- Seals the flat covers over a robot's hand holes: two on the elbow, one on the base.
- Datum: the hand hole's centre.
- Hand hole: 70 × 78 mm with 10 mm corners, in a milled cast face.
- Cover: 6.35 mm aluminium plate, 94 × 114 mm with 4 mm corners, held by M4 screws at x ±38, y ±49.
- Must keep out dust and splashes (IP54) at 0 to 45 °C, with traces of grease.
- Must seal again after the cover has been off for service.
- The cover is pulled down only at its corners, up to 98 mm apart.
- Three per robot, 1,800 a year.

A cover held only at its corners presses least at mid-side, so the seal must be soft enough to follow it. I use 1.5 mm NBR sheet, squeezed to 1.2 mm. NBR stands grease, and a squeeze of 20% lets it recover for the next closing. Liquid sealant would have to be scraped off at every service.

The outline follows the cover and the opening follows the hand hole. The band is then 12 mm wide on the long sides and 18 mm at the ends. Four 4.5 mm holes sit in the wider ends, with more than 5 mm of rubber round each, so they don't tear out.

At 1,800 a year a steel-rule die is cheap and cuts outline, window and holes in one stroke.

The part in CadQuery (millimetres):

```python
"""Elbow gasket."""

import cadquery as cq

CLEAR_DRILL = {3: 3.4, 4: 4.5, 5: 5.5, 6: 6.6, 8: 9, 10: 11, 12: 13.5}
GASKET_T = 1.5


def corners(width, height, x=0, y=0):
    return tuple((x + i * width / 2, y + j * height / 2) for i, j in ((1, 1), (-1, 1), (-1, -1), (1, -1)))


COVER_PLATE = (94, 114)
COVER_PLATE_R = 4
COVER_PLATE_SCREWS = corners(76, 98)
HAND_HOLE, HAND_HOLE_R = (70, 78), 10


def elbow_cover_blank(thickness):
    return cq.Workplane("XY").rect(*COVER_PLATE).extrude(thickness).edges("|Z").fillet(COVER_PLATE_R)


hand_hole = cq.Workplane("XY").rect(*HAND_HOLE).extrude(GASKET_T).edges("|Z").fillet(HAND_HOLE_R)
screw_holes = (
    cq.Workplane("XY")
    .pushPoints(COVER_PLATE_SCREWS)
    .circle(CLEAR_DRILL[4] / 2)
    .extrude(GASKET_T)
)

result = elbow_cover_blank(GASKET_T).cut(hand_hole).cut(screw_holes)
```
